- This piece finishes the front edge of a plywood crockery shelf, where the plies would otherwise show whenever the cupboard is open.
- It mates with the shelf's front edge: square, 672.5 mm long and 15 mm thick. That edge is the datum.
- The cupboard's walls stand 2 mm beyond each end of the shelf.
- A hinge post stands 22 mm in front of the datum at one end. The shelf must drop freely behind it.
- Plates and hands knock against it. The shelf itself carries the 250 N of crockery.
- Room air, dry in winter and damp in summer; cherry moves 1.1% across its grain.
- The surfaces around it are cherry.
- Two to a sideboard, 150 sideboards a year: 300.

Solid cherry matches what surrounds it and can be rounded without baring any plies. I plane it as a plain strip and cut it to the shelf's 672.5 mm, with the grain along its length, so that it doesn't grow towards the walls.

It is 20 mm deep. That gives the shelf nearly all the room there is and leaves 2 mm before the hinge post; the strip's own movement over that depth is only 0.2 mm. Its thickness is the shelf's 15 mm, so both faces run through flush.

The two front edges are rounded to 2 mm, because a sharp edge would chip under plates. The rear edges stay square for a tight glue line. It needs no other fixing, so it has no holes.

The model, in OpenSCAD:

```openscad
// Shelf lipping. Its rounded front lies on y = 0; the shelf's front edge, the datum, is at y = 20.

$fn = 96;

WIDTH = 1750;
PANEL = 18;  // sides, partitions and bottom
SHELF_T = 15;  // shelves
EASE = 2;
LIPPING = 20;  // solid cherry on the front edges of partitions, decks and shelves
SHELF_GAP = 2;
GAP = 3;
MIDDLE_W = 340;
HALF = WIDTH / 2;
INNER_X = HALF - PANEL;
PARTITION_X = (MIDDLE_W + GAP) / 2;
BAY_X = PARTITION_X + PANEL / 2;
BAY_W = INNER_X - BAY_X;
SHELF_W = BAY_W - 2 * SHELF_GAP;

module profile() {
    hull() {
        for (z = [EASE, SHELF_T - EASE])
            translate([EASE, z]) circle(r = EASE);
        translate([EASE, 0]) square([LIPPING - EASE, SHELF_T]);
    }
}

translate([-SHELF_W / 2, 0, 0])
    rotate([90, 0, 90])
        linear_extrude(height = SHELF_W)
            profile();
```
